We need the output-side half of a split outer ring for a crossed roller bearing, 3,000 a year. It also holds the unit's output seal. The rollers' plane is z = 0, and z points outwards.

- Rollers: thirty, 5 x 4.8, on a 56 circle, axes at 45 degrees and alternately crossed.
- Inner ring: land 55 across.
- Rear half ring: its end face is at z = 0, with a 74.99 spigot back to a shoulder at z = -2. It is 77 across.
- Screws: twelve M3 at 30 degree steps and four M3 at 45 degrees and every 90, all on a 70 circle. Their 5.5 heads bear at z = 5.
- Lip seal: 60 outside, 5 wide, from z = 4.5 to 9.5.

The bearing carries 156 N m of tilt with a 1,560 N side force. Rooms are dusty, and the two halves must set the rollers' fit without shims.

All sixteen screws pass through plain 3.4 holes, so nothing here needs to stay soft. The ring is forged in 100Cr6, turned, drilled, hardened through and ground.

To fix the rollers' fit without shims, the two halves bear on each other exactly at z = 0. A lip bored to 75 reaches over the rear spigot and stops 0.1 short of its shoulder, so the shoulder never takes the clamping load.

The raceway is a 45 degree flank with a relief at its root for the grinding wheel. It ends at a 57 land, 1 mm clear of the inner ring all round.

The seal sits in a 60 bore, 5 deep. Its collar is 63.5 across, which gives a 1.75 wall and still leaves 0.5 to the screw heads. Under the heads the ring is 5 thick.

The model, in CadQuery:

```python
"""Front bearing ring. Here z = 0 lies 26 behind the rollers' plane, so the brief's heights are 26 less than these."""

from math import sqrt
import cadquery as cq

BARREL_D = 77
SEAM_Z = 24  # where the two outer rings meet on the barrel
LIP_D, LIP_H, LIP_GAP = 75, 2, 0.1  # the front ring's lip pilots it on the rear ring, and stops short of the shoulder
RACE_Z = SEAM_Z + LIP_H  # the rollers' plane, where the outer rings bear on each other
RACE_PCD = 56
ROLLER_D = 5
RACE_HALF = ROLLER_D / sqrt(2)  # from a roller's centre to a groove's root: no play; the rollers are graded to a few microns of preload
OUTER_LAND_D = 57
RELIEF_W = 1
OUTER_RELIEF_D = 63.4
SCREW_FACE_Z = 31
COLLAR_D, COLLAR_Z = 63.5, 35.5
SEAL_D, SEAL_W = 60, 5
SEAL_Z = COLLAR_Z - SEAL_W
SCREW_PCD, HOUSING_SCREW_N, RING_SCREW_N, RING_SCREW_ANGLE = 70, 12, 4, 45
THREADS = {3: (0.5, 2.5, 3.4, 5.5, 2.5), 5: (0.8, 4.2, 5.5, 8.5, 4), 6: (1, 5, 6.6, 10, 5)}


def C(size):
    """A chamfer on a corner of a section."""
    return "chamfer", size


def R(size):
    """A radius on a corner of a section."""
    return "radius", size


def outer_race(d):
    """How far the outer groove's flank lies from the rollers' plane at diameter d."""
    return RACE_HALF - (d - RACE_PCD) / 2


FRONT_OUTSIDE = [(COLLAR_D, COLLAR_Z, C(0.2)), (COLLAR_D, SCREW_FACE_Z, R(0.5)), (BARREL_D, SCREW_FACE_Z, C(0.7)), (BARREL_D, SEAM_Z + LIP_GAP, C(0.2))]
FRONT_INSIDE = [(SEAL_D, COLLAR_Z, C(0.3)), (SEAL_D, SEAL_Z, R(0.5)), (OUTER_LAND_D, SEAL_Z, C(0.2)), (OUTER_LAND_D, RACE_Z + outer_race(OUTER_LAND_D)),
                (RACE_PCD + 2 * RACE_HALF - RELIEF_W, RACE_Z + RELIEF_W / 2), (OUTER_RELIEF_D, RACE_Z + RELIEF_W / 2), (OUTER_RELIEF_D, RACE_Z),
                (LIP_D, RACE_Z, R(0.3)), (LIP_D, SEAM_Z + LIP_GAP, C(0.3))]


def section(outside, inside=()):
    """The half section of a turned piece, in the XZ plane."""
    corners = [*outside, *reversed(inside)]
    points = [(d / 2, z) for d, z, *_ in corners]
    sketch = cq.Sketch().polygon([*points, points[0]])
    for d, z, *edge in reversed(corners):
        for kind, size in edge:
            corner = sketch.reset().vertices(cq.selectors.NearestToPointSelector((d / 2, z, 0)))
            sketch = corner.chamfer(size) if kind == "chamfer" else corner.fillet(size)
    return sketch.reset()


blank = section(FRONT_OUTSIDE, FRONT_INSIDE)
ring = (
    cq.Workplane("XZ")
    .placeSketch(blank)
    .revolve(360, (0, 0, 0), (0, 1, 0))
    .copyWorkplane(cq.Workplane("XY", origin=(0, 0, SCREW_FACE_Z)))
    .polarArray(SCREW_PCD / 2, 0, 360, HOUSING_SCREW_N)
    .hole(THREADS[3][2])
    .polarArray(SCREW_PCD / 2, RING_SCREW_ANGLE, 360, RING_SCREW_N)
    .hole(THREADS[3][2])
)

result = ring
```
